Under each rear motor of a spray drone, a spray head hangs on an aluminium tube of 20 mm outside and 17 mm inside diameter, and this part fixes the tube's upper end. It meets four M3 pillars whose lower faces lie in one plane at (±12, ±12) mm from the tube's axis; a 3 mm motor lead and its rubber grommet, made for a 17 mm hole, enter the tube from above. The spray disc is 284 mm below that plane and may take a 50 N sideways knock, in air full of pesticide mist; the yearly need is 800.

The knock sets the size: 50 N × 0.284 m = 14 N m at the pillars. Struck diagonally, two opposite pillars 34 mm apart carry about 420 N each, one pulled and one pressed.

The part is round apart from its holes, so I turn it from 6061-T6 bar, drill it in a jig and anodise it against the mist. The flange is 46 mm across and 10 mm thick, which leaves 4.3 mm outside the 3.4 mm screw holes.

A boss 25 mm across continues 10 mm down the tube. With it, the 20.1 mm bore grips 18 mm of tube and gives about 1,100 mm² for adhesive. The boss still leaves room for the M3 screw heads beside it. The last 2 mm of the bore narrows to 17 mm: this shoulder sets the tube's depth and continues its inside diameter, so the grommet seats in one plain hole.

CAD program (OpenSCAD, mm):

```openscad
// Stalk flange, z up: its underside is z = 0, the pillars' lower faces meet it at z = 10, and the boss hangs below.

$fn = 96;
eps = 0.01;

CLEAR_M3 = 3.4;

NOZZLE_SCREWS = [[12, 12], [-12, 12], [-12, -12], [12, -12]];
STALK_D = 20;
STALK_BORE = 17;
FLANGE_D = 46;
FLANGE_T = 10;
STALK_SEAT = 2;
FLANGE_BOSS = [25, 10];  // diameter, height

// The section of the flange, from [radius, z] points.
FLANGE_PROFILE = [
    [STALK_D / 2 + 0.55, -FLANGE_BOSS[1]],
    [FLANGE_BOSS[0] / 2 - 0.5, -FLANGE_BOSS[1]],
    [FLANGE_BOSS[0] / 2, 0.5 - FLANGE_BOSS[1]],
    [FLANGE_BOSS[0] / 2, 0],
    [FLANGE_D / 2 - 1, 0],
    [FLANGE_D / 2, 1],
    [FLANGE_D / 2, FLANGE_T - 1],
    [FLANGE_D / 2 - 1, FLANGE_T],
    [STALK_BORE / 2, FLANGE_T],
    [STALK_BORE / 2, FLANGE_T - STALK_SEAT],
    [STALK_D / 2 + 0.05, FLANGE_T - STALK_SEAT],
    [STALK_D / 2 + 0.05, 0.5 - FLANGE_BOSS[1]]
];

module flange_holes() {
    for (at = NOZZLE_SCREWS)
        translate([at[0], at[1], -1])
            cylinder(d = CLEAR_M3, h = FLANGE_T + 1 + eps);
}

module stalk_flange() {
    difference() {
        rotate_extrude() polygon(FLANGE_PROFILE);
        flange_holes();
    }
}

stalk_flange();
```
